The base carries a welding robot's turning turret and takes in its supply leads. From the turning axis at floor level, x runs forward, y left and z up. Four M16 anchors stand on a 260 mm square. The reducer's fixed carrier stands at z = 117 on a 93 mm spigot, held from below by nine M10 on a 125 mm circle; its case, 222 mm across, turns above z = 135. A 60 mm cable tube passes through the middle, its flange below the carrier's seat, with three M5 on a 74 mm circle. A connector plate closes the back at x = -320, with eight M5 at y = ±42 and ±126, z = 15 and 129. A 243 mm floor plate closes the underside, with six M4 on a 228 mm circle. Inside, an earth bar takes two M4, 76 mm apart, and the post of the leads' clip an M6. New grease drives the old out of the reducer through the base, to an M12 plug on the left. The turret's skirt turns at z = 168, and a rubber plug in it, 137 mm from the axis, has a 12 mm head that hangs down to z = 166. The skirt's stop lug reaches down to z = 145 and strikes a 25 mm pin at x = -163, y = 0 with up to 86 kN; the pin needs a 32 mm deep socket. Condensation occurs. 400 a year.

The leads need a hollow body, and the carrier's screws need access from below. I sand cast it in ductile iron round one core that forms the cellar and the rear box. Drum walls are about 9 mm, with 1.2° of draft.

The carrier stands on a 20 mm deck, milled on both faces, with 11 mm holes for its screws. The deck lies in a well that clears the turning case, and a 6 mm weep hole at the well's floor lets water out.

The blow turns the base with 86 kN x 0.163 m = 14 kN m, which alone is 19 kN of shear at each anchor, 184 mm from the axis. The foot is 23 mm thick and spot faced at the washers. The pin's boss is 50 mm across and leaves 8 mm of iron under the socket.

The box top is at z = 142, 3 mm below the stop lug. The drum's rim is at 163, 5 mm below the skirt and 3 mm below the plug's head. A rim at 165 would clear the skirt by 3 mm but the plug by only 1 mm, and a sand-cast rim can come out more than 1 mm high.

CAD program (build123d, mm):

```python
"""Base."""

import math
from functools import cache
from typing import NamedTuple
from build123d import *

DRILL_POINT, JIG_POINT = 140, 118  # carbide drills on the mill and lathe, twist drills in a jig


class Holes(NamedTuple):
    """Like holes whose mouths look toward side, at level on that axis and at spots on the other two.
    kind: drill (through), blind, tap (blind), tap through, ream, dowel (reamed to its foot), flat (counterbore or spot face), bore, or seat (H7, with a lead-in).
    above: metal that stands over the mouth and goes with it."""
    side: str
    level: float
    spots: list
    d: float
    depth: float
    kind: str = "drill"
    above: float = 0
    point: float = DRILL_POINT


class Flat(NamedTuple):
    """A milled face at level, between the corners low and high; with a corner radius it is the floor of a pocket."""
    side: str
    level: float
    low: tuple
    high: tuple
    above: float
    radius: float = 0


class Sawcut(NamedTuple):
    """A cut square to z with its middle at that height, from side in to root, which counts from the z axis."""
    side: str
    root: float
    height: float
    width: float


class Slot(NamedTuple):
    """One pass of an end mill in the face that looks toward side, from the z axis to a spot."""
    side: str
    level: float
    spot: tuple
    width: float
    depth: float


def polar(radius, angle, centre=(0, 0)):
    return centre[0] + radius * math.cos(math.radians(angle)), centre[1] + radius * math.sin(math.radians(angle))


def circle_of(count, diameter, first=0, centre=(0, 0)):
    return [polar(diameter / 2, first + 360 * k / count, centre) for k in range(count)]


def grid_of(across, along, centre=(0, 0)):
    return [(centre[0] + i * across / 2, centre[1] + j * along / 2) for i, j in ((-1, -1), (1, -1), (1, 1), (-1, 1))]


def oblong(low, high, radius):
    """The four circles of a rectangle with round corners."""
    middle = (low[0] + high[0]) / 2, (low[1] + high[1]) / 2
    return [(*corner, radius) for corner in grid_of(high[0] - low[0] - 2 * radius, high[1] - low[1] - 2 * radius, middle)]


def zero_mark(side, level, spot):
    """A hole for the mastering gauge: an axis is at zero when the holes in its two links are in line."""
    return Holes(side, level, [spot], 3, 4, "dowel", 2, JIG_POINT)


CENTRE = (0, 0)
DRAFT, STOCK, LEAD_IN = 1.2, 3, 0.5  # upright cast walls lean by the draft
SLOPE, BLEND, SMALL_BLEND = math.tan(math.radians(DRAFT)), 12, 4
PITCH = {3: 0.5, 4: 0.7, 5: 0.8, 6: 1, 8: 1.25, 10: 1.5, 12: 1.75, 14: 2, 16: 2}
FOOT, FOOT_THICK, ANCHOR_SQUARE = 300, 23, 260
DRUM_D, DRUM_TOP, DRUM_BLEND = 296, 163, 6  # the rim stays as cast, 3 below the plug in the turret's skirt
BOX_BACK, BOX_FRONT, BOX_TOP, BOX_NECK = -320, -240, 142, 204
DECK, DECK_UNDER = 117, 97  # the J1 carrier stands on the deck
BASE_WELL = [(0, DECK + STOCK), (78, DECK + STOCK), (84, DECK - 3), (129, DECK - 3), (135, DECK + 3), (137, DRUM_TOP), (0, DRUM_TOP)]
BASE_CELLAR = [(0, -30), (106, -30), (107, 14), (130, 16), (138, 24), (137, 94), (130, 101), (84, 101), (78, DECK_UNDER - STOCK),
               (27, DECK_UNDER - STOCK), (26, DECK + 22), (0, DECK + 22)]
BASE_WINDOW, BOX_INSIDE = oblong((-120, 26), (120, 118), 8), BOX_FRONT - 11
J1_PAD = (-163, 0)


class Stop(NamedTuple):
    """A stop's pin: diameter, length in its socket, and length that carries the pad."""
    d: float
    sunk: float
    out: float


O_RING_GROOVE = (2.7, 1.6)
MAIN_STOP = Stop(25, 32, 18)


def ring_recess(side, level, spot, spigot):
    """Room for an O-ring round a spigot, under its flange."""
    return Holes(side, level, [spot], spigot + 2 * O_RING_GROOVE[0], O_RING_GROOVE[1], "bore")


J1_OUTPUT_BOLTS = circle_of(9, 125, 0)
J1_SPIGOT = 93
TUBE_D, TUBE_BOLTS = 60, circle_of(3, 74, 20)
BASE_SOLE = Flat("-Z", 0, (BOX_BACK - 10, -FOOT / 2 - 2), (FOOT / 2 + 2, FOOT / 2 + 2), STOCK)
BASE_BACK = Flat("-X", BOX_BACK, (-FOOT / 2 - 2, -5), (FOOT / 2 + 2, BOX_TOP + 2), STOCK + 2)
ANCHOR_FACES = Holes("+Z", FOOT_THICK, grid_of(ANCHOR_SQUARE, ANCHOR_SQUARE), 34, 1.5, "flat")  # for washers ISO 7089 M16
ANCHOR_HOLES = Holes("-Z", 0, ANCHOR_FACES.spots, 18, FOOT_THICK)  # for M16 anchors
FLOOR_RECESS = Holes("-Z", 0, [CENTRE], 244, 5, "bore")
FLOOR_TAPS = Holes("-Z", FLOOR_RECESS.depth, circle_of(6, 228, 30), 4, 11, "tap through")
DECK_UNDERSIDE = Holes("-Z", DECK_UNDER - STOCK, [CENTRE], 166, STOCK, "bore")
DECK_FACE = Holes("+Z", DECK + STOCK, [CENTRE], 166, STOCK, "bore")
DECK_PILOT = Holes("+Z", DECK, [CENTRE], J1_SPIGOT, 7, "seat")
DECK_BORE = Holes("+Z", DECK - DECK_PILOT.depth, [CENTRE], TUBE_D, DECK - DECK_UNDER - DECK_PILOT.depth + STOCK + 1, "seat")
DECK_BOLTS = Holes("+Z", DECK, J1_OUTPUT_BOLTS, 11, DECK - DECK_UNDER)
TUBE_RING_RECESS = ring_recess("-Z", DECK_UNDER, CENTRE, TUBE_D)
TUBE_TAPS = Holes("-Z", DECK_UNDER, TUBE_BOLTS, 5, 9, "tap")
BASE_POST_TAP = Holes("-Z", 101, [(-88, -20)], 6, 13, "tap through")
J1_PIN_HOLE = Holes("+Z", BOX_TOP, [J1_PAD], MAIN_STOP.d, MAIN_STOP.sunk, "seat")
J1_BOSS_FOOT = BOX_TOP - MAIN_STOP.sunk - 8
EARTH_BAR = (-102, 72)
EARTH_BAR_SIZE = (7, 86, 9)
BASE_EARTH_TAPS = Holes("-X", BOX_INSIDE, circle_of(2, EARTH_BAR_SIZE[1] - 10, 90, EARTH_BAR), 4, 8, "tap")
CONNECTOR_TAPS = Holes("-X", BOX_BACK, [(y, z) for y in (-126, -42, 42, 126) for z in (15, 129)], 5, 13, "tap through")
BASE_ZERO = zero_mark("+Z", BOX_TOP, (-228, 0))
BASE_CLAMPING = Holes("+Z", DECK - 3, circle_of(8, 190, 22.5), 8, 14)  # for the fixture's screws, plugged afterwards
J1_DRAIN = Holes("+Z", DECK - DECK_PILOT.depth, [(-10, 39)], 8, 6, "flat")
J1_DRAIN_WAY = Holes("+Y", DRUM_D / 2 - 2, [(J1_DRAIN.spots[0][0], 105.5)], 10, 107, "blind", point=JIG_POINT)
J1_DRAIN_TAP = J1_DRAIN_WAY._replace(d=12, depth=17, kind="tap")
WEEP_HOLE = Holes("+Y", J1_DRAIN_WAY.level, [(20, DECK - 1)], 6, 24, "blind", point=JIG_POINT)  # keeps the well dry below the reducer's seal
BASE_CUTS = [BASE_CLAMPING, BASE_SOLE, FLOOR_RECESS, FLOOR_TAPS, DECK_UNDERSIDE, TUBE_RING_RECESS, TUBE_TAPS, BASE_POST_TAP, DECK_FACE, DECK_PILOT, DECK_BORE, DECK_BOLTS,
             ANCHOR_FACES, ANCHOR_HOLES, J1_PIN_HOLE, BASE_BACK, CONNECTOR_TAPS, BASE_EARTH_TAPS, BASE_ZERO, J1_DRAIN, J1_DRAIN_WAY, J1_DRAIN_TAP, WEEP_HOLE]


def way(side):
    return Vector(*((axis == side[1]) * (1 if side[0] == "+" else -1) for axis in "XYZ"))


def across(side, level):
    """The sketch plane square to that axis; its x and y are the piece's other two axes."""
    return {"X": Plane.YZ.offset(level), "Y": Plane.XZ.offset(-level), "Z": Plane.XY.offset(level)}[side[-1]]


def seat(side, level, spot=CENTRE, turn=0):
    """A place on a face, with z pointing out of it."""
    plane = across(side, level)
    return Plane(plane.from_local_coords(spot), plane.x_dir, way(side)).location * Rot(0, 0, turn)


def mouths(holes, lift=0):
    return [seat(holes.side, holes.level, spot) * Pos(0, 0, lift) for spot in holes.spots]


def outline(rounds, inset=0):
    """The face round circles (x, y, radius), taken anticlockwise and joined by tangents; a negative radius is a hollow corner."""
    rounds = [((x, y), r - inset) for x, y, r in rounds]
    pairs = list(zip(rounds, rounds[1:] + rounds[:1]))
    out = [math.degrees(math.atan2(b[1] - a[1], b[0] - a[0]) - math.acos((ra - rb) / math.dist(a, b))) for (a, ra), (b, rb) in pairs]
    edges = []
    for k, ((a, ra), (b, rb)) in enumerate(pairs):
        swept = (out[k] - out[k - 1]) % 360 - 360 * (ra < 0)
        edges.append(Edge.make_three_point_arc(*(polar(ra, out[k - 1] + swept * t, a) for t in (0, 0.5, 1))))
        edges.append(Edge.make_line(polar(ra, out[k], a), polar(rb, out[k], b)))
    return Face(Wire(edges))


def disc(diameter, spot=CENTRE):
    return Pos(*spot) * Face(Wire.make_circle(diameter / 2))


def prism(face, side, start, end, draft=0, edge=0):
    """The face, extruded toward side from start to end, with draft, and with its far edge rounded."""
    with BuildPart() as block:
        sketch = across(side, start) * face
        extrude(sketch if sketch.normal_at().dot(way(side)) > 0 else -sketch, abs(end - start), taper=draft)
        if edge:
            fillet(block.faces().sort_by(Axis((0, 0, 0), way(side)))[-1].edges(), edge)
    return block.part


def turned(profile):
    """The solid of a profile (radius, z) about z."""
    with BuildPart() as part:
        with BuildSketch(Plane.XZ):
            Polygon(*profile, align=None)
        revolve(axis=Axis.Z)
    return part.part


def blended(body, addition, radius, where=lambda middle: True):
    """Two solids as one, with a fillet along those edges of their meeting whose middle lies where it is wanted."""
    with BuildPart() as both:
        add(body)
        add(addition)
        fillet([edge for edge in both.edges(Select.NEW) if where(edge @ 0.5)], radius)
    return both.part


def pilot(holes):
    """Diameter and full depth of the drill that goes before a tap or reamer."""
    if holes.kind in ("ream", "dowel"):
        return holes.d - 0.2, holes.depth + 1.5 * (holes.kind == "ream")
    return round(holes.d - PITCH[holes.d] + 0.01, 1), holes.depth + 3 * PITCH[holes.d]


def hole_profile(holes):
    r, top, floor, cone = holes.d / 2, holes.above, -holes.depth, math.tan(math.radians(holes.point / 2))
    if holes.kind in ("tap", "ream"):
        d, depth = pilot(holes)
        return [(0, top), (r, top), (r, floor), (d / 2, floor), (d / 2, -depth), (0, -depth - d / 2 / cone)]
    if holes.kind in ("blind", "dowel"):
        return [(0, top), (r, top), (r, floor), (0, floor - r / cone)]
    if holes.kind == "seat":
        return [(0, 0), (r + LEAD_IN, 0), (r, -LEAD_IN), (r, floor), (0, floor)]
    return [(0, top), (r, top), (r, floor), (0, floor)]


def machine(*features):
    """Cuts faces, pockets, slits, slots and holes from the piece that is being built."""
    for cut in features:
        if isinstance(cut, Flat):
            end = cut.level + cut.above * sum(way(cut.side))
            add(prism(outline(oblong(cut.low, cut.high, cut.radius or 1)), cut.side, cut.level, end), mode=Mode.SUBTRACT)
        elif isinstance(cut, Sawcut):
            with Locations(Plane((0, 0, cut.height), way(cut.side)).location * Pos(cut.root, 0, 0)):
                Box(40, 80, cut.width, align=(Align.MIN, Align.CENTER, Align.CENTER), mode=Mode.SUBTRACT)
        elif isinstance(cut, Slot):
            path = outline([(*CENTRE, cut.width / 2), (*cut.spot, cut.width / 2)])
            add(prism(path, cut.side, cut.level - cut.depth * sum(way(cut.side)), cut.level), mode=Mode.SUBTRACT)
        else:
            tool = turned(hole_profile(cut))
            with Locations(*mouths(cut)):
                add(tool, mode=Mode.SUBTRACT)


@cache
def base_form():
    back = BOX_BACK - STOCK - 2
    with BuildPart() as box:
        with BuildSketch(Plane.XY.offset(-STOCK)) as plan:
            with Locations((BOX_FRONT / 2 - 10, 0)):
                Rectangle(-BOX_FRONT, BOX_NECK)
            add(outline(oblong((back + 0.5, 0.5 - FOOT / 2), (BOX_FRONT, FOOT / 2 - 0.5), 7.5)))
            fillet([v for v in plan.vertices() if abs(abs(v.Y) - BOX_NECK / 2) < 0.1], 16)
        extrude(amount=BOX_TOP + STOCK, taper=DRAFT)
        fillet(box.faces().sort_by(Axis.Z)[-1].edges(), 3)
    with BuildPart() as form:
        drum = Rot(0, 0, 180) * turned([(0, -STOCK), (DRUM_D / 2, -STOCK), (DRUM_D / 2 - SLOPE * (DRUM_TOP + STOCK), DRUM_TOP), (0, DRUM_TOP)])
        foot = oblong((back, -FOOT / 2), (FOOT / 2, FOOT / 2), 8)
        walls = blended(box.part, drum, SMALL_BLEND, lambda middle: middle.Z > 0)
        add(blended(walls, prism(outline(foot, -BLEND), "+Z", -STOCK, FOOT_THICK), DRUM_BLEND, lambda middle: middle.Z > 0))
        add(prism(outline(foot), "+Z", -STOCK, DRUM_TOP + 1, DRAFT), mode=Mode.INTERSECT)
        add(turned(BASE_WELL), mode=Mode.SUBTRACT)
    return form.part


@cache
def base_room():
    """The cellar under the deck, the tunnel to the box, the box and its window."""
    with BuildPart() as room:
        add(turned(BASE_CELLAR))
        add(prism(outline(oblong((-92, 13), (92, 98), 10)), "+X", BOX_FRONT - 20, -90))
        add(prism(outline(oblong((-91, 30), (91, 133), 10)), "+X", BOX_FRONT - 20, -150, edge=6))
        add(prism(disc(2 * MAIN_STOP.d, J1_PAD), "+Z", J1_BOSS_FOOT, BOX_TOP), mode=Mode.SUBTRACT)  # boss for the stop pin
        x, z = J1_DRAIN_WAY.spots[0]
        add(prism(outline(oblong((x - 12, z - 10), (x + 12, z + 5), 6)), "+Y", 70, DRUM_D / 2), mode=Mode.SUBTRACT)  # rib for the grease drain
        add(prism(outline(oblong((-139, 10), (139, 134), 10)), "+X", BOX_BACK + 13, BOX_INSIDE, edge=6))
        add(prism(outline(BASE_WINDOW), "+X", BOX_BACK - 30, BOX_BACK + 15))
    return room.part


with BuildPart() as base:
    add(base_form())
    add(base_room(), mode=Mode.SUBTRACT)
    machine(*BASE_CUTS)

result = base.part
```
